Rain effects must not get into the belt housings of a camera robot's wrist. Each housing has a long cover on a flat aluminium face, and the joint between them needs sealing.

- The cover's outline is two half circles joined by straight sides, their centres 288 mm apart.
- Inside its rim is a step 1.2 mm deep, from a radius of 49 to 53.5 mm about those centres.
- Screw holes begin at a radius of 54.25 mm.
- On one of the wrist's two faces, a bearing's bore about one of the centres opens the metal up to a radius of 50.5 mm, chamfer included.
- The cover must seat metal to metal when its eight M4 screws are tight.
- Grease may reach the seal from inside.
- Covers come off for service.

There are two covers to a robot, so 80 seals a year.

The step is 1.2 mm deep and the cover closes on metal, so the sheet's thickness alone sets the squeeze. With 1.5 mm the rubber is pressed by 0.3 mm, a fifth of its thickness, however hard the screws are tightened.

I use NBR for the grease and cut the closed ring from sheet by laser. One piece has no joint to leak, and 80 a year don't pay for a mould.

The ring runs from 50.7 to 53.3 mm radius, 2.6 wide. It has 0.2 mm to the step's outer wall, which locates it, and stays inside the screw holes, so no screw pierces the seal. Pressed to 1.2 mm, it needs about 3.3 mm of width; the step offers 4.5, so it can spread without holding the cover off. The ring starts 0.2 mm outside the bearing's bore, so it lies on metal all round. There the face under it is only 3 mm wide, and the pressed rubber may bulge about 0.3 mm over the bore's chamfer, where it has room.

CAD program (FreeCAD, mm):

```python
"""Wrist gasket."""

import FreeCAD as App
import Part
from FreeCAD import Vector

COVER_X = -288
GASKET_R = (50.7, 53.3)
GASKET_T = 1.5


def stadium(r):
    edges = [
        Part.LineSegment(Vector(COVER_X, -r, 0), Vector(0, -r, 0)).toShape(),
        Part.Arc(Vector(0, -r, 0), Vector(r, 0, 0), Vector(0, r, 0)).toShape(),
        Part.LineSegment(Vector(0, r, 0), Vector(COVER_X, r, 0)).toShape(),
        Part.Arc(Vector(COVER_X, r, 0), Vector(COVER_X - r, 0, 0), Vector(COVER_X, -r, 0)).toShape(),
    ]
    return Part.Face(Part.Wire(edges))


outer = stadium(GASKET_R[1]).extrude(Vector(0, 0, GASKET_T))
inner = stadium(GASKET_R[0]).extrude(Vector(0, 0, GASKET_T))
gasket = outer.cut(inner)

result = gasket
Part.show(result)
```
